- Job: one of two upright side walls that brace the front plate of a medical machine's stand. A 4.4 t rotor hangs from that plate.
- Datum: the wall's lower front corner, where the front plate's back meets the foot's top.
- Neighbours: front plate along the whole front edge; foot below; a shelf at height 1,840; rear cover panel at depth 523.
- On the inner face: a shelf at heights 685 to 697, depths 225 to 515, and a crossbar at heights 1,135 to 1,225, depths 205 to 220.
- On the outer face, of the right wall only: an instrument with four M6 screws at depths 133 and 417, heights 635 and 755. Its leads must pass inside just above it.
- Load: 16 kN m in the wall's own plane.
- Fitters must reach the units inside through it.
- Indoors, dry. 40 a year.

The wall has to be stiff in its plane, yet open for hands and cables. A plate does both: S235, 20 mm thick, cut to 523 × 1,840 mm and drilled, then welded to the front plate, foot and shelves and painted with them.

Three windows, each 320 mm wide with 50 mm corners, leave a 115 mm strip at the front and 88 mm at the rear. Those strips work as a couple about 420 mm apart. 16 kN m gives 38 kN in each, or 38,000/(88 × 20) = 22 MPa in the narrower one.

The webs between windows fall where something is attached. One, 180 mm high, takes the inner shelf and the instrument's four tapped M6 holes. The other, 190 mm high, takes the crossbar. The middle window starts 30 mm above the upper screws, so the leads go straight in. The left wall has the same four holes, unused, so that one part serves both sides.

Cut edges are broken by 0.3 mm, because arms reach through.

The model, in build123d:

```python
"""Stand wall. x runs to the rear and y upward; the datum, the lower front corner, lies at x = 1735, y = 115."""

from math import pi
from build123d import *

CAP = {3: 5.5, 4: 7, 5: 8.5, 6: 10, 8: 13, 10: 16, 12: 18, 16: 24, 20: 30}
SUNK = 2.24  # a countersunk head is this many diameters across
SEAT = 0.5
EDGE_BREAK = 0.3  # cut edges that a hand meets are broken this far before they are coated
Z = Vector(0, 0, 1)
STANDING = (Align.CENTER, Align.CENTER, Align.MIN)


def grid(xs, ys):
    return [(x, y) for x in xs for y in ys]


def pair(half, middle=0):
    return middle - half, middle + half


def outline(*corners):
    """A sketch through corners. (x, y, r) rounds that corner; a point in a list, [x, y], lies on an arc between its neighbours."""
    edges = []
    for k, here in enumerate(corners):
        after = corners[(k + 1) % len(corners)]
        if isinstance(after, list):
            edges.append(Edge.make_three_point_arc(here[:2], tuple(after), corners[(k + 2) % len(corners)][:2]))
        elif not isinstance(here, list):
            edges.append(Edge.make_line(here[:2], after[:2]))
    face = Face(Wire(edges))
    for x, y, radius in (c for c in corners if len(c) == 3):
        face = face.fillet_2d(radius, [face.vertices().sort_by_distance((x, y, 0))[0]])
    return Sketch([face if face.normal_at().Z > 0 else -face])


def rect(xs, ys, radius=0):
    """A sketch from xs[0] to xs[1] and from ys[0] to ys[1]."""
    return outline(*[(x, y, radius) if radius else (x, y) for x, y in ((xs[0], ys[0]), (xs[1], ys[0]), (xs[1], ys[1]), (xs[0], ys[1]))])


def drill(d, points, depth, way=-Z, top=0, sunk=0):
    """Holes from points along way; points of two numbers lie at the height top. sunk: the countersink's diameter."""
    with Locations([seat((*p, top)[:3], -way) for p in points]):
        if sunk:
            CounterSinkHole(d / 2, sunk / 2, depth, 90)
        else:
            with Locations((0, 0, -depth)):
                Cylinder(d / 2, depth + 0.01, align=STANDING, mode=Mode.SUBTRACT)


def pierce(d, points, sunk=0, top=0):
    """Holes right through a plate; with sunk, for countersunk screws of that size from the face at top."""
    if sunk:
        return drill(d, points, 200, -Z if top else Z, top, SUNK * sunk)
    with Locations([Pos(*p) for p in points]):
        Hole(d / 2)


def window(sketch):
    """Cuts a sketch right through a plate."""
    extrude(sketch, 300, both=True, mode=Mode.SUBTRACT)


def break_edges(plate, size):
    """Chamfers a plate's outline and windows on both faces, but not its screw holes. A size of 0 leaves the blank as it is cut."""
    faces = plate.faces().filter_by(Plane.XY).group_by(Axis.Z)
    if size:
        chamfer([edge for face in faces[0] + faces[-1] for wire in face.wires() if wire.length > pi * CAP[20] for edge in wire.edges()], size)


def seat(point, way):
    """The place of a screw's head, or of anything round, that looks along way."""
    return Plane(point, z_dir=way).location


GANTRY_BACK = 1530
SLEW = dict(bore=772, outside=916, high=56, ring=44.5, bolt=12)  # gantry and turntable
BIG_CHAIN = dict(pitch=19.05, roller=12.07, inside=11.7, outside=19.5, plate=16, teeth=(160, 17), centres=787, thick=10)  # ISO 606 12B; 184 links
STAND_Y = (1610, 2260)
STAND_Z = (90, 2590)
SHEET = 2
INNER_Y = (STAND_Y[0] + SHEET, STAND_Y[1] - SHEET)
FOOT_THICK = 25
FOOT_TOP = STAND_Z[0] + FOOT_THICK
SHELF_Z = 1955
HUB_THICK = 100 - SEAT
BEARING_Y = GANTRY_BACK + HUB_THICK + BIG_CHAIN["thick"] + SLEW["high"] - SEAT  # front of the stand plate
STAND_PLATE = 40
WALL_THICK = 20
DOSE_MONITOR, DOSE_AT = (260, 160, 90), (2010, 810)  # on the outside of the right wall, behind the side panel


def feet(size, centre=(0, 0)):
    return grid(pair(size[0] / 2 + 12, centre[0]), pair(size[1] / 2 - 20, centre[1]))


edge = EDGE_BREAK

with BuildPart() as wall:
    extrude(rect((BEARING_Y + STAND_PLATE, INNER_Y[1]), (FOOT_TOP, SHELF_Z)), WALL_THICK)
    for zs in ((200, 720), (900, 1200), (1390, 1870)):
        window(rect((1850, 2170), zs, 50))
    pierce(6, feet(DOSE_MONITOR, DOSE_AT))
    break_edges(wall, edge)

result = wall.part
```
